This is the corner leg at the drive end of a conveyor frame, on the aisle side. Heights count from the top of its foot plate, which is 50 mm square. The leg carries the frame's top corner, also 50 mm wide, at 597 mm. Other 50 mm square members are welded to it: a low rail and a cross tie centred at 67 mm, and an arm for the main drive at 549 mm. A sheet panel lies on the aisle face, held by M5 screws at 73 and 343 mm, 12.25 mm from the leg's centre line toward the other legs. A cable clip needs an M5 thread on the inner face at 372 mm. If the conveyor rocks on two feet, the leg bears 1.6 kN. Ten a year, powder coated.

The members around it are all 50 mm wide, so the leg is 50 mm square S235 tube with a 2.5 mm wall, sawn to 597 mm. Strength isn't the question: 1,600 N on the 437 mm² left at a screw hole is 3.7 MPa. The section is chosen so that every weld meets a full face.

The wall would hold only three turns of an M5 thread, and nobody can reach a nut inside a closed tube. So the two panel screws and the clip get 7 mm holes for blind rivet nuts, drilled through one wall only and filled after coating. The panel holes stand 12.25 mm off centre, as the panel's edge asks.

A 4 mm vent halfway up the inner face lets hot air out when the ends are welded.

CAD program (build123d, mm):

```python
"""Head leg, lying along X with its top at +X; the origin is at mid-length, 298.5 above the foot plate.

The aisle face is -Y, and the other legs lie toward -Z. FRAME_H, FOOT_Z, LEG_Z, PANEL_Z and LEG_CLIP_Z count from the floor, 78 below the foot plate's top.
"""

from build123d import *

RIGHT = (1, 0, 0)
BACK = (0, 1, 0)
FRONT = (0, -1, 0)
UP = (0, 0, 1)
DOWN = (0, 0, -1)
STANDING = (Align.CENTER, Align.CENTER, Align.MIN)
CUT = Mode.SUBTRACT
RIVET_NUT_D = 7
TUBE, TUBE_R = 50, 6
TUBE_WALL = 2.5
VENT = 4  # lets the air out of each tube in welding
FRAME_L = 2800
FRAME_H = 725
SPAN = FRAME_L - TUBE
BAY = SPAN / 4
FOOT_Z = 66
FOOT_PLATE_T = 12
LEG_L = FRAME_H - TUBE - FOOT_Z - FOOT_PLATE_T
LEG_Z = FOOT_Z + FOOT_PLATE_T + LEG_L / 2
PANEL_W = 683
PANEL_H = 560
PANEL_Z = 421
PANEL_EDGE = 10
PANEL_U, PANEL_V = PANEL_W / 2 - PANEL_EDGE, PANEL_H / 2 - PANEL_EDGE
SEAM = BAY / 2 - PANEL_U
LEG_CLIP_Z = 450


def at(origin, z=UP, x=None, side=1):
    """A place with its Z and X directions; side -1 gives its twin on the left."""
    flip = lambda v: Vector(side * Vector(v).X, Vector(v).Y, Vector(v).Z)
    x = x or (BACK if abs(Vector(z).X) > 0.7 else RIGHT)
    across = Vector(x) - Vector(z) * Vector(x).dot(Vector(z))
    return Plane(flip(origin), flip(across), flip(z)).location


def boss(d, spots, length, way=UP, mode=Mode.ADD):
    with Locations(*[at(spot, way) for spot in spots]):
        Cylinder(d / 2, length, align=STANDING, mode=mode)


def drill(d, spots, depth, way=DOWN):
    boss(d, spots, depth, way, CUT)


def outline(corners, plane=Plane.XY):
    """A face through corners (u, v) or (u, v, radius)."""
    with BuildSketch(mode=Mode.PRIVATE) as sketch:
        Polygon(*[c[:2] for c in corners], align=None)
        for u, v, radius in (c for c in corners if len(c) == 3):
            fillet(sketch.vertices().sort_by_distance((u, v, 0))[0], radius)
    return plane * sketch.sketch.face()


def prism(corners, start, end, plane=Plane.XY, mode=Mode.ADD):
    extrude(outline(corners, plane.offset(start)), end - start, dir=plane.z_dir, mode=mode)


def oblong(u0, u1, v0, v1, radius):
    return [(u0, v0, radius), (u1, v0, radius), (u1, v1, radius), (u0, v1, radius)]


def tube(length, mitres=()):
    """Square tube along X, vented on +Y; a mitred end is longest on -Y."""
    half = TUBE / 2
    prism(oblong(-half, half, -half, half, TUBE_R), -length / 2, length / 2, Plane.YZ)
    room = half - TUBE_WALL
    prism(oblong(-room, room, -room, room, TUBE_R - TUBE_WALL), -length / 2, length / 2, Plane.YZ, CUT)
    for end in mitres:
        tip = length / 2 + half
        prism([(end * tip, -TUBE), (end * tip, TUBE), (end * (tip - 2 * TUBE), TUBE)], -TUBE, TUBE, mode=CUT)
    drill(VENT, [(0, half, 0)], TUBE_WALL, FRONT)


def panel_holes(spots):
    drill(RIVET_NUT_D, [(x, -TUBE / 2, z) for x, z in spots], TUBE_WALL, BACK)


seams = (-1,)

with BuildPart() as part:
    tube(LEG_L)
    if seams:
        panel_holes([(PANEL_Z - v - LEG_Z, k * SEAM) for v in (0, PANEL_V) for k in seams])
    if len(seams) == 1:
        drill(RIVET_NUT_D, [(LEG_CLIP_Z - LEG_Z, TUBE / 2, 0)], TUBE_WALL, FRONT)

result = part.part
```
